- The pivot between the two handles of a bolt cutter. Turning it must shift one handle against the other by at least 1 mm in all, to make up for worn edges.
- It passes through a fork: near cheek 3.4 mm with an 8.5 mm hole, slot 6.7 mm, far cheek 3.4 mm with a 5.5 mm hole in line.
- In the slot it carries a bush of 7 mm bore, 6.3 mm long. All fits have 0.1 mm of play.
- It goes in from the near side. Beyond the far cheek come a 1 mm washer and an M5 lock nut 6.2 mm high. Tightening must not squeeze the slot.
- A notched plate, 1.21 mm thick on the near cheek, holds a 10 mm hexagon.
- Load: 9 kN from the bush to both cheeks, which is the jaw's 8.4 kN plus the push of the hand.
- Outdoors; 50,000 a year.

The holes and the bush give three diameters: 8.4, 6.9 and 5.4 mm. To enter from one side, each must lie inside the one above, which allows an offset of up to 0.75 mm for the middle journal. I take 0.6 mm. That gives 1.2 mm of shift and leaves a 0.15 mm step at the narrowest point.

The middle journal ends 10.3 mm below the head. This is 0.2 mm more than near cheek and slot together, so its shoulder lands on the far cheek before the head touches the near one. The nut clamps the far cheek alone, and the slot stays free.

The 5.4 mm end is the weakest section: 4,500 / 22.9 = 197 MPa in shear. It also bends: 3.1 mm of plain shank bears in the far cheek, so the moment at the shoulder is 4,500 × 1.55 = 6,975 N·mm, and over a section modulus of 15.5 mm³ that makes 450 MPa. Together they come to √(450² + 3 × 197²) = 565 MPa. Boron steel 23MnB4, hardened to class 10.9, yields at 940 MPa and is strong enough.

The blank is cold headed with its 10 mm hexagon, 3.5 mm high, and the M5 thread is rolled. Only the offset journal is turned. Zinc plating protects it outdoors.

The part in CadQuery (millimetres):

```python
"""Eccentric bolt."""

import cadquery as cq

PLAY = 0.1  # in each pivot
THROW = 0.6
JAW_T = 6.5
SHANK_CONE, BOLT_POINT = 0.3, 0.5  # lengths of the cone above the thread and of the chamfer at its end
FORK_H = 13.5
FORK_GAP = JAW_T + 2 * PLAY
CHEEK_T = (FORK_H - FORK_GAP) / 2
LEVER_HOLE = 5.5
LEVER_THREAD = 5
ECCENTRIC_AF, ECCENTRIC_HEAD_H = 10, 3.5
ECCENTRIC_L, ECCENTRIC_SHANK_L = 23, 13.4
TOP_HOLE = 8.5
BUSH_BORE = 7
HEAD_LIFT = 0.2  # the eccentric's shoulder seats on the lower cheek before its head meets the upper
JOURNAL_L, SHOULDER_L = CHEEK_T, HEAD_LIFT + CHEEK_T + FORK_GAP


def hexagon(across_flats, height):
    """A hexagon on z = 0, its upper corners chamfered."""
    top_r = across_flats / 2 - 0.1
    cone = (
        cq.Workplane("XZ")
        .polyline([(0, 0), (top_r + height * 3**0.5, 0), (top_r, height), (0, height)])
        .close()
        .revolve(360, (0, 0, 0), (0, 1, 0))
    )
    return cq.Workplane("XY").polygon(6, 2 * across_flats / 3**0.5).extrude(height).intersect(cone)


def shank(hole, plain, thread, length):
    """A bolt below its head: plain bearing shank, cone, thread and point."""
    r, major = (hole - PLAY) / 2, thread / 2
    return (
        cq.Workplane("XZ")
        .polyline(
            [
                (0, 0),
                (r, 0),
                (r, -plain),
                (major, -plain - SHANK_CONE),
                (major, BOLT_POINT - length),
                (major - BOLT_POINT, -length),
                (0, -length),
            ]
        )
        .close()
        .revolve(360, (0, 0, 0), (0, 1, 0))
    )


journal = cq.Workplane("XY").circle((TOP_HOLE - PLAY) / 2).extrude(-JOURNAL_L)
shoulder = cq.Workplane("XY").center(-THROW, 0).circle((BUSH_BORE - PLAY) / 2).extrude(-SHOULDER_L)

result = (
    shank(LEVER_HOLE, ECCENTRIC_SHANK_L, LEVER_THREAD, ECCENTRIC_L)
    .union(journal)
    .union(shoulder)
    .union(hexagon(ECCENTRIC_AF, ECCENTRIC_HEAD_H))
)
```
